- Links the crank of a pallet lift to a swinging lever.
- Datum: crank pin centre. The lever's pin is 126.5 mm away and parallel.
- At the crank: a spherical plain bearing, 35 mm outside, outer ring 12 mm wide, inner ring 16 mm wide.
- At the lever: a 16 mm pin in a lined bush, 18 mm outside and 12 mm long, inside a fork with a 13 mm gap.
- Load: 7,000 N of compression in a full lift; 14,600 N either way if the lift jams at mid-stroke under peak motor torque.
- In each stroke the rod swings about 16° to one side and back, indoors.
- 200 a year.

The fork leaves 13 mm, and both bearings are 12 mm wide, so a flat bar of 12 mm C45 suits both ends. It is laser-cut, and both eyes are then finished in one set-up, which fixes their distance and keeps them parallel.

The bearing eye has a 26.5 mm radius, 9 mm of steel round the ring. The small eye has a 16 mm radius, 7 mm round the bush. Straight flanks touch both circles, so the width changes without a notch.

Of the loads given, a jam in tension is the hardest for the small eye: 14,600/(2 x 7 x 12) = 87 MPa on average. In a normal lift its bush sees 7,000/(16 x 12) = 36 MPa.

The spherical bearing's seat is 34.98 mm, for a press fit. Both bores are chamfered on one face only, where the bearing and bush go in. The rod is blackened.

The part in build123d (millimetres):

```python
"""Connecting rod."""

import math
from build123d import *

SIDES = ENDS = (1, -1)  # the rod's flank toward +y, then the one toward -y
LEAD_IN = 0.5
ARM_REACH = 75
EYE_R = 16
SHAFT_X, SHAFT_Z = (100, -260), 125
BAR_T = 12
PIN_BUSH_OD = 18
CRANK = (-116, 95)
BALL, BALL_SEAT = (20, 35, 16, 12), 34.98  # GE20UK-2RS: bore, outside, inner width, outer width; its seat is M7
SPAN = math.dist(CRANK, (SHAFT_X[1], SHAFT_Z))
ROD_L = math.sqrt(SPAN**2 - ARM_REACH**2)


def polar(r, angle, centre=(0, 0)):
    return (centre[0] + r * math.cos(math.radians(angle)), centre[1] + r * math.sin(math.radians(angle)))


def drilled(points, d):
    """Holes in the sketch that is being drawn."""
    with Locations(*points):
        Circle(d / 2, mode=Mode.SUBTRACT)


def round_edges(part, d):
    return [e for e in part.edges().filter_by(GeomType.CIRCLE) if e.is_closed and abs(e.radius - d / 2) < 1e-4]


def lever(length, r0, r1):
    """Two round ends and the lines that touch both."""
    lean = math.degrees(math.asin((r0 - r1) / length))
    with BuildSketch(mode=Mode.PRIVATE) as outline:
        with BuildLine():
            a, b = [[polar(r, j * (90 - lean), (x, 0)) for j in SIDES] for x, r in ((0, r0), (length, r1))]
            ThreePointArc(a[0], (-r0, 0), a[1])
            Line(a[1], b[1])
            ThreePointArc(b[1], (length + r1, 0), b[0])
            Line(b[0], a[0])
        make_face()
    return outline.sketch


with BuildPart() as rod:
    with BuildSketch():
        add(lever(ROD_L, BALL[1] / 2 + 9, EYE_R))
        drilled([(0, 0)], BALL_SEAT)
        drilled([(ROD_L, 0)], PIN_BUSH_OD)
    extrude(amount=BAR_T / 2, both=True)
    chamfer([e for d in (BALL_SEAT, PIN_BUSH_OD) for e in round_edges(rod, d) if e.arc_center.Z > 0], LEAD_IN)

result = rod.part
```
